On top of a small quadcopter a 95 g battery pack is strapped down, and this pad lies between the pack and the flat top plate, to keep the pack from sliding and to cushion it. The plate is 32 mm wide; from the frame's centre, with the nose toward -y, M3 button heads 5.7 mm across and 1.65 mm high stand on it at (±12, -26.5) and (±12, 57.2), and M2 countersunk screws lie flush at (0, -26.5), (0, 14.5) and (0, 53), all of which must stay reachable with a key once the pad is on. It is used outdoors in dry weather, and 1,000 are made a year.

Rubber grips the pack and gives under it. A flat pad needs only a cutting die, and adhesive holds it to the plate.

It is 3 mm thick, so the pack rests 1.35 mm above the button heads before the straps press it down. The pad is 28.6 mm wide at the front and 30 mm further back, just inside the plate's edges, and about 73 mm long. That supports the pack between the two pairs of heads.

The front edge is shaped round the screws: it steps back beside the two button heads, leaving about 0.5 mm, and has a notch in the middle for the flush screw. The rear edge stops short of the rear screws. The one screw under the pad gets a 3 mm hole, enough for its key. The same die punches a staggered field of 1.5 mm holes through the pad, left out round that screw.

CAD program (FreeCAD, mm):

```python
"""Battery pad."""

import math

import FreeCAD as App
import Part
from FreeCAD import Vector

STRAP_SCREWS = [(0, -26.5), (0, 14.5), (0, 53)]
PAD_T, PAD_HALF = 3, [(0, -22.5, 2), (3.5, -25.5, 2), (6.5, -25.5, 2), (9.5, -23, 3), (14.3, -23.3, 1), (14.3, 13, 3), (15, 16, 3), (15, 46.5, 2), (9, 47.5, 3)]
PAD_DIMPLE, PAD_PITCH, PAD_ROWS, PAD_FIRST, PAD_HOLE = 1.5, (3.9, 2.6), 26, -20.4, 3  # the die punches the dimples through


def outline(corners):
    points = [Vector(x, y, 0) for x, y, r in corners]
    arcs = []
    for i, (x, y, r) in enumerate(corners):
        corner = points[i]
        back = (points[i - 1] - corner).normalize()
        ahead = (points(i + 1) if callable(points) else points[(i + 1) % len(points)]) - corner
        ahead.normalize()
        inward = (back + ahead).normalize()
        half_angle = back.getAngle(ahead) / 2
        tangent = r / math.tan(half_angle)
        middle = corner + inward * (r / math.sin(half_angle) - r)
        arcs.append((corner + back * tangent, middle, corner + ahead * tangent))
    edges = []
    for i, (start, middle, end) in enumerate(arcs):
        edges.append(Part.LineSegment(arcs[i - 1][2], start).toShape())
        edges.append(Part.Arc(start, middle, end).toShape())
    return Part.Face(Part.Wire(edges))


def both_sides(half):
    return half + flipped([c for c in half if c[0]])


def flipped(corners):
    return [(-x, y, r) for x, y, r in reversed(corners)]


def pad_dimples():
    spots = [((k - 3 + row % 2 / 2) * PAD_PITCH[0], PAD_FIRST + row * PAD_PITCH[1]) for row in range(PAD_ROWS) for k in range(7 - row % 2)]
    return [(x, y) for x, y in spots if (Vector(x, y, 0) - Vector(*STRAP_SCREWS[1], 0)).Length > PAD_HOLE / 2 + 1.5 * PAD_DIMPLE and (x, y) != (0, PAD_FIRST)]


pad = outline(both_sides(PAD_HALF)).extrude(Vector(0, 0, PAD_T))
holes = [Part.makeCylinder(PAD_DIMPLE / 2, PAD_T + 2, Vector(x, y, -1)) for x, y in pad_dimples()]
holes.append(Part.makeCylinder(PAD_HOLE / 2, PAD_T + 2, Vector(*STRAP_SCREWS[1], -1)))

result = pad.cut(holes)
Part.show(result)
```
